Two upright lengthwise plates carry the lift of a 500 kg transport robot; 300 are needed a year. Measure y rearward from the robot's middle and z from the floor. The plate stands on a base at z = 28, between a front wall at y = -274, whose top is at z = 250, and a rear wall that ends at y = 268, z = 170. A cap, 52 mm wide and 8 mm thick, is welded behind the front wall's top edge and to the plate, with its underside at z = 236. Two 22 mm stub shafts sit at y = -222 and 78, z = 125, each with a 56 mm flange and four M5 screws on a 20 mm radius. Each loads the plate with up to 7 kN lengthwise and 3 kN downward. Guide blocks, 45 mm square and 35 mm high, stand beside it at y = ±68 with their tops at z = 213. Two M12 × 1 limit switches go through at y = -150, z = 95 and 155. Cables must cross from side to side.

All the neighbours meet one flat plane, so a single laser-cut plate will do. It is 8 mm S235, which welds readily to base and walls. The 22 mm bore has a 0.5 mm lead-in at each end, which leaves 7 mm to bear. Both loads together make 7.6 kN and press there with 7,600/(22 × 7) = 49 MPa.

The plate's top lies at z = 170 over most of its length. It rises to z = 250 at the front to meet the wall along its full height and the cap along its full width, and has two horns, 65 mm wide, up to z = 213. Each horn leaves 10 mm beside its guide block for a weld.

Two windows, 164 × 84 and 76 × 84 mm with 16 mm corner radii, pass the cables. They lie either side of the rear stub shaft and leave 90 mm of plate between them for its 56 mm flange. Small holes take push-in cable ties.

The stub bores are cut 2 mm small, then bored and reamed after welding, because welding would pull them out of line. Their M5 threads are tapped then too.

CAD program (build123d, mm):

```python
"""Web. One of the two lengthwise plates that carry the lift's torque tubes. Each of its two horns takes a guide block."""

import math
from build123d import *

DECK_LOW = 280
SLEW_H = 25
GROUND_GAP = 20
PLATE = 8
HEAVY = 12
WEB_X, WEB_TOP, WEB_WINDOW_Z, WEB_WINDOWS, WEB_WINDOW_R = 140, 170, 96, {-48: (164, 84), 162: (76, 84)}, 16
FRONT_WALL_Y, FRONT_WALL_TOP, REAR_WALL_Y, WALL_CAP = -274, 250, 260, (52, 236)  # the cap's width and its underside
STROKE = 60
LEVER = 78
LINK_Y = 150
SHAFT_Z = 125
CRANK_Y = -348
TUBE_BUSH = (22, 25, 20, 1.5)
STUB_SCREW_R = 20
GUIDE_Y = 68
GUIDE_FLANGE = (42, 2)
HORN_W = 65
POST_BOSS_H, REST_T = 24, 5
SEAT_SKIM = 1
STRAP_T = 2
LIFT_CABLE, TRAVEL_CABLE, TURN_CABLE = 11, 9, 7  # screened, four cores of 2.5, 1.5 and 0.75 mm2
DATA_CABLE = 5
SIGNAL_CABLE = 4
TIE_HOLE = 6.5
TIE_RISE = 7
RAIL_TOP = 98
RAIL_TIE_X = 40
RAIL_LANES = {"right": -100, "speaker": -84, "upper camera": -70, "lower camera": -56}  # y of each cable on the rail
RISERS, RISER_TIE_Z = {"left": -16, "turn": 28, "speaker": -29, "upper camera": -16, "lower camera": -3, "gyro": 140}, 155  # y of each cable that climbs a web
LOOP_R = 56
LOOP_TIES_Z = (148, 162)
LOOPS_X = {"turn": 58, "encoder": 46, "brake": -46, "zero": -58}
LOOP_EXITS = {"turn": (188, 149), "encoder": (200, 161), "brake": (200, 161), "zero": (188, 149)}  # z along the rear wall, and then along the web
WALL_TIE_X = 115
WEB_TIE_Y = 205
HANGER_RISERS = {"turn": 0, "encoder": 13, "brake": -13}
HANGER_TIE_Z = 168
GYRO_LEAD_Y, GYRO_TIES_X, DUCT_TIES_X = 185, (-25, -95), (50, 95)
LEAD_IN = 0.5
SIDES = (1, -1)
X, Y, Z = Vector(1, 0, 0), Vector(0, 1, 0), Vector(0, 0, 1)
DOWN = (Align.CENTER, Align.CENTER, Align.MAX)
CUT, FLIP = Mode.SUBTRACT, Rot(180, 0, 0)


def sin(degrees):
    return math.sin(math.radians(degrees))


def cos(degrees):
    return math.cos(math.radians(degrees))


def polar(radius, count, start=0.0):
    return [(radius * cos(start + k * 360 / count), radius * sin(start + k * 360 / count)) for k in range(count)]


def at(point, normal, across=None):
    """A place whose z runs along the normal. On an upright face its y points up."""
    normal = Vector(normal)
    return Location(Plane(origin=point, z_dir=normal, x_dir=across or (X if abs(normal.Z) > 0.9 else Z.cross(normal))))


BASE_TOP = GROUND_GAP + PLATE
WEB_OUT = WEB_X + PLATE
PLATFORM_TOP = DECK_LOW - SLEW_H
PLATFORM_FACE = PLATFORM_TOP + SEAT_SKIM  # the plate as rolled, round the slewing ring's milled seat
PLATFORM_LOW = PLATFORM_FACE - HEAVY
BOSS_LOW = PLATFORM_LOW - POST_BOSS_H
GUIDE_TOP = BOSS_LOW - REST_T - GUIDE_FLANGE[1]
REACH = math.sqrt(LEVER**2 - (STROKE / 2) ** 2)
SHAFTS_Y = [-LINK_Y - REACH, LINK_Y - REACH]
LOW_PIN_Z = SHAFT_Z - STROKE / 2
FIXED_LEG_Y = REAR_WALL_Y - TIE_RISE
MOVING_LEG_Y = FIXED_LEG_Y - 2 * LOOP_R
HANGER_FACE = MOVING_LEG_Y - TIE_RISE
LOOP_D = {"turn": TURN_CABLE, "encoder": DATA_CABLE, "brake": SIGNAL_CABLE, "zero": SIGNAL_CABLE}
LEAD_D = {"left": TRAVEL_CABLE, "right": TRAVEL_CABLE, "turn": TURN_CABLE, "upper camera": DATA_CABLE, "lower camera": DATA_CABLE, "speaker": SIGNAL_CABLE, "gyro": SIGNAL_CABLE}
TIES = {
    "Base plate-1": [(SIGNAL_CABLE, at((x, GYRO_LEAD_Y, BASE_TOP), Z)) for x in GYRO_TIES_X],
    **{f"Web-{k}": [(LEAD_D[lead], at((side * WEB_OUT, RISERS[lead], RISER_TIE_Z), X * side, Z)) for lead in leads]
       + [(LOOP_D[loop], at((side * WEB_OUT, WEB_TIE_Y, LOOP_EXITS[loop][1]), X * side)) for loop, x in LOOPS_X.items() if x * side > 0]
       for k, side, leads in ((1, 1, ("left", "turn")), (2, -1, ("speaker", "upper camera", "lower camera", "gyro")))},
    "Rear wall-1": [(LOOP_D[loop], at((x, REAR_WALL_Y, z), -Y, Z)) for loop, x in LOOPS_X.items() for z in LOOP_TIES_Z]
    + [(LOOP_D[loop], at((math.copysign(WALL_TIE_X, x), REAR_WALL_Y, LOOP_EXITS[loop][0]), -Y)) for loop, x in LOOPS_X.items()],
    "Loop hanger-1": [(LOOP_D[loop], at((x, HANGER_FACE, z), Y, Z)) for loop, x in LOOPS_X.items() for z in LOOP_TIES_Z]
    + [(LOOP_D[loop], at((x, HANGER_FACE, HANGER_TIE_Z), Y, Z)) for loop, x in HANGER_RISERS.items()],
    "Cable rail-1": [(LEAD_D[lead], at((-RAIL_TIE_X, y, RAIL_TOP), Z)) for lead, y in RAIL_LANES.items()]
    + [(TRAVEL_CABLE, at((RAIL_TIE_X, RAIL_LANES["right"], RAIL_TOP), Z)), (SIGNAL_CABLE, at((0, RAIL_LANES["speaker"], RAIL_TOP), Z))],
    "Cable duct-1": [(LIFT_CABLE, at((x, CRANK_Y, FRONT_WALL_TOP + STRAP_T), Z)) for x in DUCT_TIES_X],
}
TIE_SPOTS = {host: [place for _, place in ties] for host, ties in TIES.items()}
WEB_TIES = sorted({(place.position.Y, place.position.Z) for place in TIE_SPOTS["Web-1"] + TIE_SPOTS["Web-2"]})


def hole(d, depth, *places):
    """Round holes from each place down its z."""
    with Locations(*places or [(0, 0, 0)]):
        Cylinder(d / 2, depth, align=DOWN, mode=CUT)


def fitted(d, depth, *places, both_ends=True):
    """Bores for fits, with a lead-in at the mouth and at the far end."""
    hole(d, depth, *places)
    with Locations(*places, *[place * Pos(0, 0, -depth) * FLIP for place in places if both_ends]):
        Cone(d / 2, d / 2 + LEAD_IN, LEAD_IN, align=DOWN, mode=CUT)


back, cheek = REAR_WALL_Y + PLATE, FRONT_WALL_Y + WALL_CAP[0] + 6
knee = cheek + 45
with BuildPart() as plate:
    with BuildSketch(Plane.YZ) as side:
        Polygon((FRONT_WALL_Y, BASE_TOP), (back, BASE_TOP), (back, WEB_TOP), (knee, WEB_TOP), (cheek, FRONT_WALL_TOP), (FRONT_WALL_Y, FRONT_WALL_TOP), align=None)
        with Locations(*[(v * GUIDE_Y, GUIDE_TOP) for v in SIDES]):
            Rectangle(HORN_W, GUIDE_TOP - WEB_TOP, align=(Align.CENTER, Align.MAX))
        fillet([v for v in side.vertices() if abs(v.Y - WEB_TOP) < 1 and v.X < back - 1], 10)
        for y, size in WEB_WINDOWS.items():  # for cables
            with Locations((y, WEB_WINDOW_Z)):
                RectangleRounded(*size, WEB_WINDOW_R, mode=CUT)
    extrude(amount=PLATE)
    fitted(TUBE_BUSH[0], PLATE, *[at((PLATE, y, SHAFT_Z), X) for y in SHAFTS_Y])
    hole(5, PLATE, *[at((PLATE, y + u, SHAFT_Z + v), X) for y in SHAFTS_Y for u, v in polar(STUB_SCREW_R, 4, 45)])
    hole(12, PLATE, *[at((PLATE, -LINK_Y, LOW_PIN_Z + rise), X) for rise in (0, STROKE)])  # M12 x 1, for the limit switches
    hole(TIE_HOLE, PLATE, *[at((PLATE, y, z), X) for y, z in WEB_TIES])

result = plate.part
```
